Inside a welding robot's wrist, a slender shaft takes the torch's turning motion from a mitre gear down to a pinion. Distances are along the shaft from the mitre pair's apex, in mm.

- Mitre gear: D-shaped bore of 8 with its flat 3.5 from the centre, running from 9.5 to 17. A screw and washer on the shaft's near end hold it.
- Two ball bearings of 8 bore, at 17.5 to 22.5 and 137 to 142, set with retaining compound.
- Pinion: bore 6, pressed on. Its rear face bears on the second bearing at 142 and its far face is at 157.
- Passage between the bearings: 13 across.
- Torque: 2 N m peak, reversing. Twist shows at the torch, after a further 5:1 reduction.
- It runs in grease. 1,500 are needed each year.

Stiffness matters more than strength here. The bearings allow 8 mm, so I keep that diameter all the way to the pinion. At 2 N m, 125 mm of it twists 0.45°, which the last reduction brings down to 0.09° at the torch.

It is turned from 42CrMo4. The long part measures 7.98 mm, which leaves the retaining compound its film in the bearings and the mitre gear.

The last 15 mm step down to 6.02 mm, for a press fit of 0.02 in the pinion. This is the weakest round section: 16 × 2,000 / (π × 6³) = 47 MPa in shear, low for this steel.

At the other end a flat 0.5 mm deep matches the gear's D bore, and an M4 thread takes the retaining screw. The shaft is 147.5 mm long, from the gear's front to the pinion's far face.

CAD program (CadQuery, mm):

```python
"""Tower shaft. From the mitre gear's front at z = 0 to the pinion's seat."""

import math
import cadquery as cq

LEAD = 0.3
BOND = 0.02  # play for retaining compound
PITCH = 0.7
DRILL_POINT = 140
SERVO_SHAFT = 8
MITRE_FRONT = 9
MITRE_BACK = 17


def drill_tip(d):
    return d / 2 / math.tan(math.radians(DRILL_POINT / 2))


def tapped(m, depth, pitch):
    """Tapped holes, drilled three pitches deeper than their thread."""
    core, deep = m - pitch, depth + 3 * pitch
    shape = [(0, 0), (0, deep + drill_tip(core)), (core / 2, deep), (core / 2, depth), (m / 2, depth), (m / 2, 0)]
    return cq.Workplane("XZ").polyline(shape).close().revolve(360, (0, 0, 0), (0, 1, 0))


SHAFT_FLAT = SERVO_SHAFT / 2 - 0.5
TOWER_SHAFT_L = 147.5
PINION_W = 14

shaft = (
    cq.Workplane("XY")
    .circle((SERVO_SHAFT - BOND) / 2)
    .extrude(TOWER_SHAFT_L - PINION_W - 1)
    .faces("<Z or >Z")
    .edges()
    .chamfer(LEAD)
    .faces(">Z")
    .workplane()
    .circle(6.02 / 2)
    .extrude(PINION_W + 1)
    .faces(">Z")
    .edges()
    .chamfer(LEAD)
)

# flat for the mitre gear
flat = (
    cq.Workplane("YZ", origin=(SHAFT_FLAT, 0, 0))
    .rect(24, 2 * (MITRE_BACK - MITRE_FRONT - 0.5))
    .extrude(1)
)
shaft = shaft.cut(flat)

# end screw
shaft = shaft.cut(tapped(4, 9, PITCH))

result = shaft
```
